We need a removable cover for the flank of a linear stage's carriage. Behind it a dust band loops round rollers, and fingers and wiping cloths must stay off them.

Take heights from the carriage's underside and lengths from its middle. The opening runs from -130 to +130 mm and is 23 mm high, open at the bottom. The flat seat around it lies 2.28 mm behind the flank and ends under a step at 26 mm. It has M3 threads at ±142 mm, 16 mm up. The band runs 1.2 mm behind the seat's plane. It hangs 3 mm below the carriage's underside, and the rollers 2.5 mm. Under them the stage's base slopes: level with the flank it lies 29 mm below the underside, and it rises inward at 40°. Lifting studs in it reach up to 12.5 mm below the underside.

The carriage ends at ±153 mm, with 5 mm chamfers on its upright corners. Brackets lie flat on the flank above and reach down to 23.5 mm, so the cover can't stand proud there. It rides at up to 2 m/s, gets laser dust and is wiped with alcohol. Each stage has one on each side: 120 a year.

With the band only 1.2 mm behind the seat, a rib or folded rim on the back would rub. The cover is therefore plain sheet, flat beside the band and folded only below it. It is laser-cut and bent from 5052-H32 aluminium, and anodised for the wiping. Its 2.28 mm thickness fills the recess, so the brackets lie flat across its upper edge.

It is 296 mm long. Its ends stop at ±148 mm, just where the carriage's corner chamfers begin, so no corner sticks out. That laps the opening by 18 mm at each end.

It rises 25.7 mm above the carriage's underside, to 0.3 mm below the step. The top laps the seat by 2.7 mm. The two 3.4 mm holes let the sheet shift 0.2 mm on its M3 screws, so it still clears the step. The corners have a 1 mm radius, which takes off their points.

A flat cover that ends level with the carriage's underside doesn't keep fingers off. The lowest 3 mm of the band and 2.5 mm of the rollers stay bare, and a finger or cloth can reach them from below. The sheet therefore runs on downward and folds inward under the band, with a 2.5 mm inside radius. This lip's upper face lies 6 mm below the underside, and it reaches 20 mm in from the flank. It passes 3 mm under the band and 4 mm over the lifting studs.

At the lip's inner edge the base's slope lies 29 - 20 x tan 40° = 12.2 mm below the underside, and the lip's lower face 8.3 mm. That leaves 3.9 mm upright, or 3 mm square to the slope: enough to run clear, and too little for a finger.

CAD program (build123d, mm):

```python
"""Side cover. x along the travel, y upward from the carriage's underside; its lip reaches in toward -z."""

from build123d import *

def row(n, pitch):
    """n places about zero."""
    return [(k - (n - 1) / 2) * pitch for k in range(n)]


CLEAR = {3: 3.4, 4: 4.5, 5: 5.5, 6: 6.6}
DECK_Z = 34
BLOCK_H = 36
TABLE_L = 306
TABLE_CORNER = 5
SADDLE_Z = DECK_Z + BLOCK_H
SIDE_Z = 96
SIDE_T = 2.28
SIDE_L = TABLE_L - 2 * TABLE_CORNER
SIDE_H = SIDE_Z - SADDLE_Z - 0.3
SIDE_R = 1
SIDE_LIP, SIDE_REACH, SIDE_BEND = 6, 20, 2.5  # lip under the band: depth of its upper face, reach from the flank, inside radius
SIDE_YS, SIDE_SCREW_Z = row(2, 284), 86

with BuildPart() as cover:
    with BuildSketch(Plane.YZ) as section:
        Polygon((-SIDE_LIP - SIDE_T, SIDE_T - SIDE_REACH), (-SIDE_LIP, SIDE_T - SIDE_REACH), (-SIDE_LIP, 0),
                (SIDE_H, 0), (SIDE_H, SIDE_T), (-SIDE_LIP - SIDE_T, SIDE_T), align=None)
        fillet(section.vertices().sort_by_distance((-SIDE_LIP, 0, 0))[0], SIDE_BEND)
        fillet(section.vertices().sort_by_distance((-SIDE_LIP - SIDE_T, SIDE_T, 0))[0], SIDE_BEND + SIDE_T)
    extrude(amount=SIDE_L / 2, both=True)
    fillet(cover.edges().filter_by(Axis.Z).group_by(Axis.Y)[-1], SIDE_R)  # upper corners
    fillet(cover.edges().filter_by(Axis.Y).group_by(Axis.Z)[0], SIDE_R)  # the lip's corners
    with Locations([(y, SIDE_SCREW_Z - SADDLE_Z) for y in SIDE_YS]):
        Hole(CLEAR[3] / 2)

result = cover.part
```
